Design the last gear of a drive that turns a wiping disc at 70 rpm, both ways, with 1.4 N m rated and 2 N m at the current limit. It sits on a 12 mm steel shaft with two flats 8.5 mm apart, against a ledge at z = 0; a retaining groove in the shaft starts at z = 7. An acetal pinion with 12 teeth, module 1 and profile shift +0.3 runs beside it from z = 0 to 8 at 32 mm centres, and the ratio is 4.33. The housing leaves a radius of 27.4 mm, and a wheel passes over the gear at z = 8. It runs in grease inside a closed case. Production is 120,000 a year.

The ratio asks for 52 teeth, and the pinion's shift of +0.3 is answered with -0.3, so the centres stay at 32 mm. The gear is 53.4 mm across its tips and clears the housing by 0.7 mm.

At 2 N m the teeth carry 2 / 0.026 = 77 N. Over 7 mm of width that is about 30 MPa at the root, which nylon takes where the root is rounded. Sharp corners between teeth and rim can double that stress and start cracks under a load that reverses, so each corner has a radius of 0.3 mm; the pinion's tips clear it. Nylon against an acetal pinion also wears less than two gears of the same plastic.

The bore has two flats with 0.12 mm of play. At 2 N m they press on the shaft with up to about 24 MPa. A 0.3 mm chamfer at the lower end helps the gear on.

Rim, web and hub are kept near one thickness, 2.45, 2.5 and 1.9 mm (the hub is 3.7 mm at its flats), with the web in the middle, so the moulding cools evenly and stays round. All teeth are straight and lie in one half of the mould.

CAD program (CadQuery, mm):

```python
"""Output gear. Its lower face, the brief's z = 0, lies at z = 25 here."""

import math
import cadquery as cq

SHAFT_D = 12
GEAR_FLATS = 8.5
HUB_PLAY = 0.12
SPUR_MODULE = 1
GEAR_TEETH = 52
SHIFT = 0.3
BACKLASH = 0.1
GEAR_Z = 25
GEAR_W = 7
GEAR_RIM_R = 22
ROOT_ROUND = 0.3


def polar(radius, degrees):
    return radius * math.cos(math.radians(degrees)), radius * math.sin(math.radians(degrees))


def turned(points):
    """A (radius, height) outline revolved about the upright through the origin."""
    return cq.Workplane("XZ").polyline(points).close().revolve(360, (0, 0, 0), (0, 1, 0))


def two_flats(d, across, z, height):
    plane = cq.Workplane("XY", origin=(0, 0, z))
    return plane.circle(d / 2).extrude(height).intersect(plane.rect(d + 1, across).extrude(height))


def toothed(module, teeth, shift=0, backlash=BACKLASH):
    """The outline of a 20 degree involute gear, with a tooth on +x."""
    pitch, angle = module * teeth / 2, math.radians(20)
    base, root, tip = pitch * math.cos(angle), pitch + module * (shift - 1.25), pitch + module * (shift + 1)

    def involute(a):
        return math.tan(a) - a

    def half(r):
        thickness = module * (math.pi / 2 + 2 * shift * math.tan(angle)) - backlash
        return math.degrees(thickness / (2 * pitch) + involute(angle) - involute(math.acos(min(1, base / r))))

    middle = root + 0.4 * (tip - root)
    gap = 360 / teeth
    face = cq.Workplane("XY").moveTo(*polar(root, -half(root)))
    for k in range(teeth):
        turn = k * gap
        face = (
            face.threePointArc(polar(middle, turn - half(middle)), polar(tip, turn - half(tip)))
            .lineTo(*polar(tip, turn + half(tip)))
            .threePointArc(polar(middle, turn + half(middle)), polar(root, turn + half(root)))
        )
        if k < teeth - 1:
            face = face.lineTo(*polar(root, turn + gap - half(root)))
    return face.close().val()


def make_output_gear():
    top, rim, hub = GEAR_Z + GEAR_W, GEAR_RIM_R, SHAFT_D / 2 + 2
    teeth = cq.Face.makeFromWires(toothed(SPUR_MODULE, GEAR_TEETH, -SHIFT))
    roots = [v for v in teeth.Vertices() if math.hypot(v.X, v.Y) < SPUR_MODULE * GEAR_TEETH / 2]
    teeth = teeth.fillet2D(ROOT_ROUND, roots)  # the roots, against cracks
    gear = cq.Workplane("XY").add(teeth).extrude(GEAR_W).translate((0, 0, GEAR_Z))
    for face, web in ((GEAR_Z, GEAR_Z + 2.25), (top, top - 2.25)):
        gear = gear.cut(turned([(hub, face), (rim, face), (rim - 0.2, web), (hub + 0.2, web)]))
    gear = gear.cut(two_flats(SHAFT_D + HUB_PLAY, GEAR_FLATS + HUB_PLAY, GEAR_Z, GEAR_W))
    bore = cq.selectors.BoxSelector(
        (1 - hub, 1 - hub, GEAR_Z - 0.1), (hub - 1, hub - 1, GEAR_Z + 0.1), boundingbox=True
    )
    return gear.edges(bore).chamfer(0.3)


result = make_output_gear()
```
